Design the turning output of a joint drive, which passes up to 98 N m from the gear's planet carrier to a robot's limb and closes the drive's front so that its grease stays in. From the outer face inward, a seal lip runs on Ø44 between 2 and 5 mm, a crossed roller bearing with a 40 mm bore fills 6 to 16 mm, and the carrier's face lies at 16 mm, where the bearing's inner ring must be clamped. On one 15 mm radius lie the carrier's three Ø4 pins (from 0°), which pass through and stand 3 mm proud into the limb, its three M4 threads (from 60°) and the limb's six M5 screws (from 30°); a Ø3 encoder pin is held on the axis, with its end 9.5 mm from the outer face. Seven go into each robot, so 420 are needed a year.

A solid turned disc of 7075 does all of this in one piece. The Ø44 rim is the seal's track, and its step at 6 mm bears on the bearing's ring. The plug behind it ends at 15.85 mm, 0.15 mm short of the carrier, so the three M4 screws pull on the ring and not on the plug.

The pins carry the torque straight through to the limb: 98 / (3 × 0.015) = 2.2 kN each. This enters a pin at the carrier's face and leaves it in the middle of the 3 mm that stand proud, 17.5 mm away, so the pin tips in its 4.02 mm reamed hole and presses hardest on the ends of the wall. A stiff pin would press there with 6 × 2200 × 17.5 / (4 × 15.85²) = 230 MPa, but one this thin bends. As a steel beam on a bed of aluminium, with β = (70 000 / (4 × 210 000 × 12.6))^¼ = 0.285 per mm, it presses the outer edge with about 2 × 2200 × 0.285 × (1 + 1.5 × 0.285) / 4 = 450 MPa. That is only just under the 500 MPa at which 7075 yields, but it falls to nothing within 5 mm. The M4 heads sit in counterbores 7 mm deep, 3 mm below the face, so the limb lies flat. The M5 holes are blind, 14.3 mm deep with 1.5 mm of metal left, so no grease passes there. The three M4 holes and the three pin holes do go right through: threadlocker under the screws' heads and round the pins must seal them at assembly. Between an M5 hole and a counterbore the web is 1.5 mm; M6 screws would leave less than 1 mm. The encoder pin is pressed into a 2.98 mm bore.

The part in build123d (millimetres):

```python
"""Medium output flange."""

import math
from dataclasses import dataclass
from build123d import *

SNUG = 0.008
REAM = 0.02
NIP = 0.15  # the gap that leaves a bearing's ring to take the pull of the screws
LEAD = 0.4  # lead-in chamfer
PITCH = {2: 0.4, 2.5: 0.45, 3: 0.5, 4: 0.7, 5: 0.8, 6: 1, 8: 1.25}
CLEARANCE = {2: 2.4, 2.5: 2.9, 3: 3.4, 4: 4.5, 5: 5.5, 6: 6.6}
COUNTERBORE = {2: 4.3, 2.5: 5.1, 3: 6.1, 4: 7.6, 5: 9.2, 6: 10.8}
BEARINGS = {"MR63": (3, 6, 2.5), "688": (8, 16, 5), "6800": (10, 19, 5), "6802": (15, 24, 5)}


def circle_of(r, count, start=0.0, centre=(0, 0)):
    """Points spaced evenly on a circle."""
    return [polar(r, start + k * 360 / count, centre) for k in range(count)]


def polar(r, angle, centre=(0, 0)):
    return (centre[0] + r * math.cos(math.radians(angle)), centre[1] + r * math.sin(math.radians(angle)))


@dataclass(frozen=True)
class Driver:
    """One size of driver board, with its two harness sockets and the socket for its motor."""

    name: str
    d: float
    screw: float
    posts: tuple
    socket_at: float  # where the harness sockets begin
    socket_width: float
    socket_pins: tuple  # a power pin's hole; the places across of plus, minus and the bus
    plug: float  # how far a harness plug stands out of its socket
    leads: tuple  # the row of three phases and the thermistor: pitch, place, a phase's pin

    plug_width = property(lambda b: b.socket_width + 1)
    spigots = property(lambda b: b.posts[:: len(b.posts) // 2])  # the two posts that centre the board
    spigot_d = property(lambda b: b.screw + 1.3)
    lead_pads = property(lambda b: [(k * b.leads[0], b.leads[1]) for k in (-1, 0, 1, 1.8)])


@dataclass(frozen=True)
class Drive:
    """One size of joint module. Its z runs from the output face back to the cap."""

    name: str
    d: float
    nose: float  # diameter of the pilot round the output bearing; 0 if the front is flat
    seal: tuple  # where it begins, width
    face: float  # the mounting face
    ring_at: tuple  # the reducer's flange, between front cover and housing
    rear: float  # the housing's end
    cap_d: float
    roller: tuple  # crossed roller bearing: bore, outside, width
    ball: str  # both rotor bearings
    ball_at: float
    gear: tuple  # the carrier or flexspline: outside, end
    sun: tuple  # the input gear or wave generator: outside, bore, length
    dowel: tuple  # the four pins of the reducer's flange: size, first angle
    stator: tuple  # outside, bore, from, to
    end_turn: float  # how far the winding stands out of the stack at each end
    rotor: tuple  # the magnet ring: outside, bore, from, to
    hub: tuple
    rod: int  # length of the pin that takes the output's angle to the board
    rim: tuple  # cover screws: size, radius
    front_screws: tuple  # count, first angle, length
    rear_screws: tuple
    mount: tuple  # tapped holes in the mounting face: size, radius, count, first angle
    out: tuple  # output circle: screw, radius, carrier screw, pin
    reducer: str
    ratio: int
    rated: float
    peak: float
    speed: float
    grams: tuple  # stator, magnet ring, ring gear, carrier, input gear, roller bearing

    planetary = property(lambda v: v.ratio > 0)
    cover_end = property(lambda v: v.rear + REAR_COVER)
    board_at = property(lambda v: v.cover_end + BOARD_POSTS)
    length = property(lambda v: v.cover_end + CAP_HEIGHT)
    roller_at = property(lambda v: sum(v.seal) + 1)
    flange_end = property(lambda v: v.roller_at + v.roller[2])
    flange_d = property(lambda v: v.roller[0] + (4 if v.planetary else 3))
    seal_d = property(lambda v: v.flange_d + (8 if v.planetary else 6))
    input_at = property(lambda v: v.gear[1] - v.sun[2])
    shaft_at = property(lambda v: v.input_at if v.planetary else v.ball_at)
    rotor_disc_at = property(lambda v: v.board_at - ENCODER_REACH - ENCODER_DISC[1])
    output_disc_at = property(lambda v: v.board_at + PCB + ENCODER_REACH)
    rod_at = property(lambda v: v.output_disc_at + DISC_HUB[1] - v.rod)
    stack = property(lambda v: (v.stator[2] + v.end_turn, v.stator[3] - v.end_turn))
    ledge = property(lambda v: 2 if v.planetary else 1)  # how wide the housing bears on the stack
    rear_ball_at = property(lambda v: v.cover_end - BEARING_LIP - BEARINGS[v.ball][2])
    shaft_end = property(lambda v: v.rotor_disc_at - 0.2)
    carrier_grip = property(lambda v: 7 if v.planetary else 6)
    board = property(lambda v: LEG_BOARD if v.planetary else ARM_BOARD)
    front_holes = property(lambda v: circle_of(v.rim[1], *v.front_screws[:2]))
    rear_holes = property(lambda v: circle_of(v.rim[1], *v.rear_screws[:2]))
    carrier_holes = property(lambda v: circle_of(v.out[1], 3, 60))
    pins = property(lambda v: circle_of(v.out[1], 3))
    dowels = property(lambda v: circle_of(v.rim[1], 4, v.dowel[1]))
    front_seat = property(lambda v: v.face + v.rim[0] + 0.1)  # where the heads of the front screws bear
    carrier_seat = property(lambda v: v.flange_end + v.carrier_grip - CARRIER_SCREW)
    clip_at = property(lambda v: (v.cap_d + v.board.d + 1) / 4)  # in the middle of the cap's rim
    winding = property(lambda v: (v.stator[0] + v.stator[1]) / 4)  # the radius at which its leads leave the stator

    def mount_holes(self, centre=(0, 0)):
        return circle_of(*self.mount[1:], centre)

    def rear_mount_holes(self, centre=(0, 0)):
        count, start, _ = self.rear_screws
        return circle_of(self.rim[1], count, start + 180 / count, centre) if self.planetary else []

    def output_holes(self, centre=(0, 0), turn=0):
        return circle_of(self.out[1], 6, 30 + turn, centre)


REAR_COVER = 5
CAP_HEIGHT = 12
BOARD_POSTS = 3
PCB = 1.6
CARRIER_SCREW = 16
ROD_D = 3
BEARING_LIP = 1
ENCODER_DISC = (18, 1.2)
ENCODER_REACH = 1.4  # from the board to a disc: the chip's 0.9 and a gap of 0.5
DISC_HUB = (7, 2.5, 3.8)  # of the output's disc: diameter, depth of its bore, height
LEG_BOARD = Driver("Leg", d=64, screw=2.5, posts=tuple(circle_of(27.5, 4, 45)), socket_at=25, socket_width=16, socket_pins=(2, -5.5, 0.5, 5.6), plug=6, leads=(7, 19, 1.8))
ARM_BOARD = Driver("Arm", d=44, screw=2, posts=tuple(circle_of(17.5, 2, 125)), socket_at=12.8, socket_width=14, socket_pins=(1.9, -4.5, 0.5, 4.6), plug=17, leads=(4.2, 13, 0.9))  # XT30(2+2)
MEDIUM = Drive("Medium", d=88, nose=70, seal=(2, 3), face=11, ring_at=(19, 22), rear=61, cap_d=74, roller=(40, 65, 10), ball="6800", ball_at=37,
               gear=(58, 33), sun=(11.6, 7, 5), dowel=(3, 11.25), stator=(70, 43, 36, 59), end_turn=3.5, rotor=(42, 34, 39.5, 55.5), hub=(47.5, 55.5), rod=65, rim=(3, 40.5),
               front_screws=(8, 22.5, 14), rear_screws=(8, 0, 8), mount=(4, 40, 8, 0), out=(5, 15, 4, 4),
               reducer="Medium", ratio=25, rated=27, peak=85, speed=570, grams=(290, 55, 170, 205, 3, 150))
WAY = {"X": Vector(1, 0, 0), "Y": Vector(0, 1, 0), "Z": Vector(0, 0, 1)}
ACROSS = {"X": Plane.YZ, "Y": Plane.XZ, "Z": Plane.XY}  # a sketch across X is in (y, z), across Y in (x, z)


def discs(d, *centres):
    with BuildSketch() as sketch:
        with Locations(*(centres or [(0, 0)])):
            Circle(d / 2)
    return sketch.sketch


def prism(sketch, axis, a, b, mode=Mode.ADD):
    """Extrudes a sketch along an axis from a to b."""
    extrude(Pos(WAY[axis] * min(a, b)) * (ACROSS[axis] * sketch), amount=abs(b - a), dir=WAY[axis], mode=mode)


def pocket(sketch, axis, a, b):
    prism(sketch, axis, a, b, Mode.SUBTRACT)


def holes(d, points, axis, a, b):
    pocket(discs(d, *points), axis, a, b)


def spot(axis, point, level):
    """A sketch's point at a level along its axis."""
    return ACROSS[axis].from_local_coords((*point, 0)) + WAY[axis] * level


def turned(*corners, axis="Z", centres=((0, 0),), mode=Mode.ADD):
    """Revolves (radius, level) corners about an axis. A corner's third number chamfers it."""
    with BuildSketch() as section:
        Polygon(*[c[:2] for c in corners], align=None)
        for c in corners:
            if len(c) > 2:
                chamfer(section.vertices().sort_by_distance((*c[:2], 0))[0], c[2])
    for centre in centres:
        origin, out = spot(axis, centre, 0), ACROSS[axis].x_dir
        revolve(Plane(origin, x_dir=out, z_dir=out.cross(WAY[axis])) * section.sketch, Axis(origin, WAY[axis]), mode=mode)


def seat(d, axis, mouth, floor, centres=((0, 0),)):
    """A bore with a lead-in at its mouth."""
    inward = math.copysign(LEAD, floor - mouth)
    turned((0, mouth), (d / 2 + LEAD, mouth), (d / 2, mouth + inward), (d / 2, floor), (0, floor), axis=axis, centres=centres, mode=Mode.SUBTRACT)


def counterbored(m, points, axis, top, head, bottom):
    """Holes for cap screws whose heads bear at the level head."""
    holes(CLEARANCE[m], points, axis, head, bottom)
    holes(COUNTERBORE[m], points, axis, top, head)


v = MEDIUM

(m, _, inner, pin), plug, end = v.out, (v.roller[0] + SNUG) / 2, v.flange_end - NIP
with BuildPart() as part:
    turned((0, 0), (v.flange_d / 2, 0, LEAD), (v.flange_d / 2, v.roller_at), (plug, v.roller_at), (plug, end, LEAD), (0, end))
    holes(m, v.output_holes(), "Z", 0, 2.3 * m + 3.5 * PITCH[m])
    holes(pin + REAM, v.pins, "Z", 0, end)
    counterbored(inner, v.carrier_holes, "Z", 0, v.carrier_seat, end)
    seat(ROD_D - REAM, "Z", end, v.rod_at)

result = part.part
```
